- A toggle latch on a fender hooks its wire bail onto this piece and so ties the fender to the deck.
- Datum: the outer face of the deck's vertical aluminium skirt, and the skirt's lower edge.
- Closed, the bail's 3 mm end bar runs parallel to the skirt, 7 to 10 mm out from it and 5.5 to 8.5 mm above its lower edge. The bail is 18 mm wide inside.
- The bail pulls away from the skirt with up to 150 N. It is lifted off upward by hand.
- The fender's top lies 1 mm below the skirt's edge.
- Outdoors, wet.
- Needed: 160 a year.

The bar needs a lip in front of it and a free way out upward, and a small channel with its open side up gives both. I saw 16 mm lengths from 12 × 12 × 2 mm channel of 6061, so the form costs one cut and no bending.

One leg lies against the skirt and is welded to it. The other leg's inner face is 10 mm out, just where the bar pulls. It rises 3.5 mm above the bar, so vibration does not lift the bail off. The length of 16 mm leaves 1 mm a side inside the bail.

The bar pulls 5 mm above the channel's floor. The leg bends with 150 × 5 / (16 × 2² / 6) = 70 MPa. The floor bears more, since the bar pulls 6 mm above its mid-plane and stretches it too: 150 × 6 / (16 × 2² / 6) + 150 / (16 × 2) = 89 MPa. This is acceptable even where welding has softened the metal, to a yield strength of about 105 MPa.

The part in FreeCAD (millimetres):

```python
"""Latch keeper; x runs along the skirt, whose outer face is at y = 6 and whose lower edge is at z = 0."""

import FreeCAD as App
import Part
from FreeCAD import Vector

KEEPER, KEEPER_WALL, KEEPER_LENGTH = 12, 2, 16

keeper = Part.makeBox(KEEPER_LENGTH, KEEPER, KEEPER, Vector(-KEEPER_LENGTH / 2, -KEEPER / 2, 0))
channel = Part.makeBox(
    KEEPER_LENGTH,
    KEEPER - 2 * KEEPER_WALL,
    KEEPER - KEEPER_WALL,
    Vector(-KEEPER_LENGTH / 2, -KEEPER / 2 + KEEPER_WALL, KEEPER_WALL),
)

result = keeper.cut(channel)
Part.show(result)
```
